- The handle by which porters push and pull a loaded hospital cart, 300 kg in all.
- It runs between two stainless steel side plates, 3 mm thick, whose facing sides are 690 mm apart. They hold its centre line 100 mm off the cart's end panel, and each has a rounded end of 14.5 mm radius about that line.
- Force: 300 N at the middle when a castor meets a sill, forward or back.
- Gripped with gloved hands, one or two at a time, anywhere along its length.
- Wiped with disinfectant many times a day, so water must have no way in.
- One per cart; 200 a year.

A hand wants something round, and a tube 25 mm in diameter suits a gloved grip. It also leaves 87 mm to the panel, plenty for knuckles.

The 300 N pull at mid-length gives at most 300 × 690 / 4 = 52 N m, taking the side plates as mere supports. With a 1.5 mm wall the section is 614 mm³, so the stress is 84 MPa, and the bar gives about 1.4 mm. Plain 304 yields at over twice that stress, and a solid bar would only add weight.

It is sawn square to 690 mm and welded between the plates. Their rounded ends reach 2 mm past the tube all round, which leaves room for the weld and closes both ends against water. No bends and no end caps are needed, and the tube is polished.

The model, in CadQuery:

```python
"""Push bar."""

import cadquery as cq

CART_W = 700
SHEET = 1
TUBE_WALL = 1.5
BAR_D = 25
GUSSET_T = 3

BAR_HALF_L = CART_W / 2 - 2 * SHEET - GUSSET_T
d = BAR_D
length = 2 * BAR_HALF_L

tube = cq.Workplane("XY").circle(d / 2).circle(d / 2 - TUBE_WALL).extrude(length)

result = tube
```
